- One of two side plates, 28 mm apart, that hold the linkage of a two-finger gripper and guide its crosshead.
- Datum: the gripper body's end face and the gripper's middle plane.
- Link pivots: 4 mm pins, fixed in both plates, at ±31 mm and height 14, and at ±13 and height 34. Up to 400 N a plate on each, or 800 N if one finger touches first and takes the whole pull.
- Crosshead: bronze, 12 mm high, its middle moving between heights 6.8 and 21.2. A lug 6 mm wide reaches 2.9 mm into the plate.
- If one finger touches first, the crosshead tilts with up to 5.9 N m on each plate.
- Body: M3 screws come up through its face at ±22 mm, and 3 mm dowels stand 6 mm out of it at ±7.
- Runs dry, many thousand cycles.
- 200 a year.

The plate has to locate pins closely and survive a bronze lug sliding dry in it. I mill it from 6 mm 6061-T6 and hard anodise it for the sliding. A coat of 0.05 mm grows about 0.025 mm out of each face, and would shrink a dowel hole from 3.03 to 2.98 mm, too small for its dowel. So all holes are plugged in the bath, and the groove is milled 6.13 mm wide to finish at 6.08.

A groove 6.08 mm wide and 3 deep runs up the inner face over the full height of 41 mm, so the crosshead is guided through its whole stroke and can be slid in from the end. With the tilting moment spread over 12 mm of height, the force pair is about 5.9 / 0.008 = 740 N. On 6 x 2.9 mm that is 42 MPa on average.

The pivot holes are reamed to 3.98 mm to grip their pins; 400 N presses there with 400 / (4 x 6) = 17 MPa, and the 800 N of a single finger with 33 MPa, which 6061-T6 bears easily.

In the foot edge are two M3 threads and two dowel holes of 3.03 mm. The dowels place the plate, so the screws only clamp. The outline narrows toward the upper pivots, with rounded corners.

CAD program (CadQuery, mm):

```python
"""Gripper cheek. The body's end face is z = 36, the gripper's middle plane x = 0, and the plate's own middle y = 0; the groove faces -y."""

import cadquery as cq

DOWEL_PLAY = 0.03
GRIP_DECK = 36
GRIP_END = 77
CHEEK_T = 6
OUTER_PIVOT = (31, 50)
INNER_PIVOT = (13, 70)
PIN = 4
PIN_GRIP = 0.02
GUIDE_W = 6
GUIDE_DEPTH = 3
GUIDE_PLAY = 0.08
CHEEK_DOWEL = (3, 10)
CHEEK_DOWEL_PITCH = 14
DOWEL_HOLE = 7

CHEEK = [(OUTER_PIVOT[0], GRIP_DECK), (OUTER_PIVOT[0] + 7, OUTER_PIVOT[1] - 6), (OUTER_PIVOT[0] + 7, OUTER_PIVOT[1] + 5), (INNER_PIVOT[0] + 5, GRIP_END)]
GRIP_PIVOTS = [(u * x, z) for u in (1, -1) for x, z in (OUTER_PIVOT, INNER_PIVOT)]
CHEEK_FEET = [(-22, 0), (22, 0)]
CHEEK_PIN_HOLES = [(-CHEEK_DOWEL_PITCH / 2, 0), (CHEEK_DOWEL_PITCH / 2, 0)]
grooved = True

cheek = (
    cq.Workplane("XZ")
    .polyline(CHEEK + [(-x, z) for x, z in reversed(CHEEK)])
    .close()
    .extrude(CHEEK_T / 2, both=True)
)
cheek = cheek.edges("|Y").filter(lambda e: abs(e.Center().z - (OUTER_PIVOT[1] - 6)) < 0.1).fillet(4)
cheek = cheek.edges("|Y").filter(lambda e: e.Center().z > OUTER_PIVOT[1]).fillet(6)

cheek = (
    cheek.faces("<Y")
    .workplane(origin=(0, 0, 0))
    .pushPoints(GRIP_PIVOTS)
    .hole(PIN - PIN_GRIP)
)
cheek = (
    cheek.faces("<Z")
    .workplane(origin=(0, 0, GRIP_DECK))
    .pushPoints(CHEEK_FEET)
    .hole(3, 7.5)
    .pushPoints(CHEEK_FEET)
    .hole(2.5, 9.75)
    .pushPoints(CHEEK_PIN_HOLES)
    .hole(CHEEK_DOWEL[0] + DOWEL_PLAY, DOWEL_HOLE)
)

if grooved:
    # groove for the crosshead
    groove = (
        cq.Workplane("XY")
        .box(GUIDE_W + GUIDE_PLAY, 2 * GUIDE_DEPTH, GRIP_END - GRIP_DECK, centered=(True, True, False))
        .translate((0, -CHEEK_T / 2, GRIP_DECK))
    )
    cheek = cheek.cut(groove)

result = cheek
```
